The foot of a spring-damper is held on a wishbone by an M10 bolt between two upright lugs, 24.8 mm apart, for an eye 24 mm wide. From the bolt's axis, the steel plate that the lugs stand on lies 20.5 mm below, and the damper leans 11° from upright, in the plane of the lug. A hard bump sends 9.3 kN down the damper, shared by the pair; road dirt and salt reach the place, and 800 lugs are made each year.

Each lug gets 4.65 kN, nearly all of it straight down into the plate. A flat piece of 5 mm S355 is enough: on the 10 mm bolt the bearing stress is 4,650 / (10 × 5) = 93 MPa.

The outline follows the load. The foot is 52 mm wide, against 37 mm at the bolt, because the damper's 11° lean adds 0.9 kN sideways at 20.5 mm above the plate. On so wide a foot that bends the weld by less than 10 MPa.

The hole is 10.5 mm, the close clearance for M10; the normal one, 11 mm, would give the bolt more slack. Above it the top edge stands 16 mm from the axis, which leaves 10.7 mm of metal for the pull when the wheel drops. The top corners have a 14 mm radius.

Laser cutting makes outline and hole in one pass. The lug is symmetrical, so either face can go to the damper and it can't be welded in the wrong way round. Bare S355 would rust in the salt, so the lug is painted together with the wishbone, after welding.

The model, in build123d:

```python
"""Damper lug, drawn lying flat: the bolt's axis is the z axis, and y points up from the plate that it stands on."""

from build123d import *

Z = Vector(0, 0, 1)
CLEAR = {3: 3.4, 4: 4.5, 5: 5.5, 6: 6.6, 8: 9, 10: 10.5, 12: 12.5}  # clearance holes by thread
LOW_PIVOT = Vector(262, 0, 195)
LOW_BALL = Vector(544, 0, LOW_PIVOT.Z)
ARM_TUBE = 25
GUSSET_T = 8
LUG_T = 5
DAMPER_FOOT = Vector(440, 0, 236)


def outline(points, plane=Plane.XY):
    """A closed sketch through the points; a third number rounds that corner."""
    with BuildSketch(plane) as sketch:
        Polygon(*[p[:2] for p in points], align=None)
        for x, y, radius in (p for p in points if len(p) > 2):
            fillet(sketch.vertices().sort_by_distance((x, y, 0))[0], radius)
    return sketch.sketch


def mirrored(half):
    """A whole outline from the half that lies at +x."""
    return [*half, *((-p[0], *p[1:]) for p in reversed(half) if p[0])]


def pegs(d, points, way, long, mode=Mode.ADD):
    """Cylinders that start at the points and run along way."""
    with Locations(*(Plane(p, z_dir=way).location for p in points)):
        Cylinder(d / 2, long, align=(Align.CENTER, Align.CENTER, Align.MIN), mode=mode)


def holes(d, points, way, deep):
    pegs(d, points, way, deep, Mode.SUBTRACT)


low = LOW_BALL.Z + ARM_TUBE / 2 + GUSSET_T - DAMPER_FOOT.Z
with BuildPart() as lug:
    extrude(outline(mirrored([(26, low), (13, 16, 14)])), LUG_T)
    holes(CLEAR[10], [(0, 0)], Z, LUG_T)

result = lug.part
```
